We need the metal core of a 160 mm drive wheel for guided vehicles, 400 a year. Take z from the wheel's outer face toward the gearbox. A polyurethane tread, 68 mm wide and 15 mm thick, is poured round the core. The axle has a 1:10 taper, 28.4 mm across at z 2 and 32 mm at z 38, with an 8 mm wide key whose top lies 18.1 mm from the axis. A nut pulls the core on with 35 kN through a 50 mm washer. The gearbox has a neck 88 mm across that reaches to z 39, and behind it a 110 mm collar from z 63. The wheel carries 600 kg at z 34 and up to 134 Nm. It has to come off its taper in the hall, on a wet floor.

The gearbox neck reaches deep into the wheel, so the web moves outward. It is 10 mm thick from z 22 to 32, which leaves 7 mm to the neck. The hub is 37 mm long and stops 2 mm short of it. The rim bore opens from 118 to 120 mm and clears the collar.

That leaves a thin rim, 4 to 6 mm, standing 36 mm beyond the web and taking knocks from floor joints. Ductile iron stands that better than grey iron, and sand casting forms both recesses with their draft.

The hub starts 2 mm beyond the taper's small end, so the washer always presses on it. Seat pressure is about 62 MPa, which gives 108 MPa of hoop stress in the 58 mm hub. Four grooves, 4 mm wide and 1 mm deep, key the tread. Two M8 threads in the web, at 44 mm radius, take a puller.

The part in build123d (millimetres):

```python
"""Wheel core."""

import math
from build123d import *

EDGE = 0.5  # lead-in chamfer
WHEEL_KEY = (8, 7, 28, 4, 3.3)
WHEEL_W = 68
CORE_D = 130
RIM_BORE = 120
WHEEL_GAP = 7
HUB_D, HUB_L, WEB_T, WEB_SINK = 58, 37, 10, 22
TAPER_D, TAPER_L, TAPER, DRAW_UP = 32, 36, 1 / 10, 2
PULLER_R, PULLER_M, PULLER_ANGLES = 44, 8, (90, 270)  # threads that draw the wheel off
BOND_GROOVES, BOND_GROOVE_W, BOND_GROOVE_DEPTH = (8, 24, 40, 56), 4, 1  # key the tread to the blasted and primed rim
S_WHEEL = -WHEEL_GAP - WHEEL_W
S_TAPER = S_WHEEL + DRAW_UP
S_TRACK = S_TAPER + TAPER_L


def polar(radius, angle):
    return radius * math.cos(math.radians(angle)), radius * math.sin(math.radians(angle))


def around(radius, angles, z=0):
    return [(*polar(radius, angle), z) for angle in angles]


def outline(corners, plane=Plane.XY):
    """A polygon; a third number rounds that corner."""
    with BuildSketch(plane) as sketch:
        with BuildLine():
            Polyline(*[corner[:2] for corner in corners], close=True)
        make_face()
        for x, y, radius in (corner for corner in corners if len(corner) > 2):
            fillet(sketch.vertices().sort_by_distance((x, y, 0))[0], radius)
    return sketch.sketch


def half_section(outside, inside=None):
    """The section to revolve, between two contours of (diameter, z) that both run toward +z."""
    inside = inside or [(0, outside[0][1]), (0, outside[-1][1])]
    return outline([(d / 2, *rest) for d, *rest in outside + inside[::-1]], Plane.XZ)


def keyway(key, bore, z=0):
    half, top = key[0] / 2, bore / 2 + key[4]
    return outline([(0, -half), (top, -half), (top, half), (0, half)], Plane.XY.offset(z))


def taper_d(station):
    return TAPER_D - TAPER * (S_TRACK - station)


S_WHEEL_KEY = S_TAPER + TAPER_L / 2
WHEEL_SEAT_D = taper_d(S_WHEEL_KEY)
CORE_BORE = [(taper_d(S_WHEEL + z) + 2 * mouth, z) for z, mouth in ((0, EDGE), (EDGE, 0), (HUB_L - EDGE, 0), (HUB_L, EDGE))]
BOND_ROOT_D = CORE_D - 2 * BOND_GROOVE_DEPTH
CORE_RIM = [(CORE_D, 0), *[point for z in BOND_GROOVES for point in ((CORE_D, z), (BOND_ROOT_D, z), (BOND_ROOT_D, z + BOND_GROOVE_W), (CORE_D, z + BOND_GROOVE_W))],
            (CORE_D, WHEEL_W)]


def core_recesses(stock=0):
    """The cast recesses on the outer and the inner side of the web, from hub to rim."""
    web_end = WEB_SINK + WEB_T
    return ([(HUB_D, -stock), (HUB_D + 1, WEB_SINK, 4), (RIM_BORE - 2, WEB_SINK, 4), (RIM_BORE, -stock)],
            [(HUB_D, HUB_L + stock), (HUB_D + 1, web_end, 3), (RIM_BORE - 2, web_end, 4), (RIM_BORE, WHEEL_W + stock)])


outer, inner = core_recesses()
with BuildPart() as core:
    revolve(half_section(outer + CORE_RIM + inner[::-1], CORE_BORE), Axis.Z)
    extrude(keyway(WHEEL_KEY, WHEEL_SEAT_D), HUB_L, mode=Mode.SUBTRACT)
    with Locations(*around(PULLER_R, PULLER_ANGLES, WEB_SINK + WEB_T)):
        Hole(PULLER_M / 2, WEB_T)

result = core.part
```
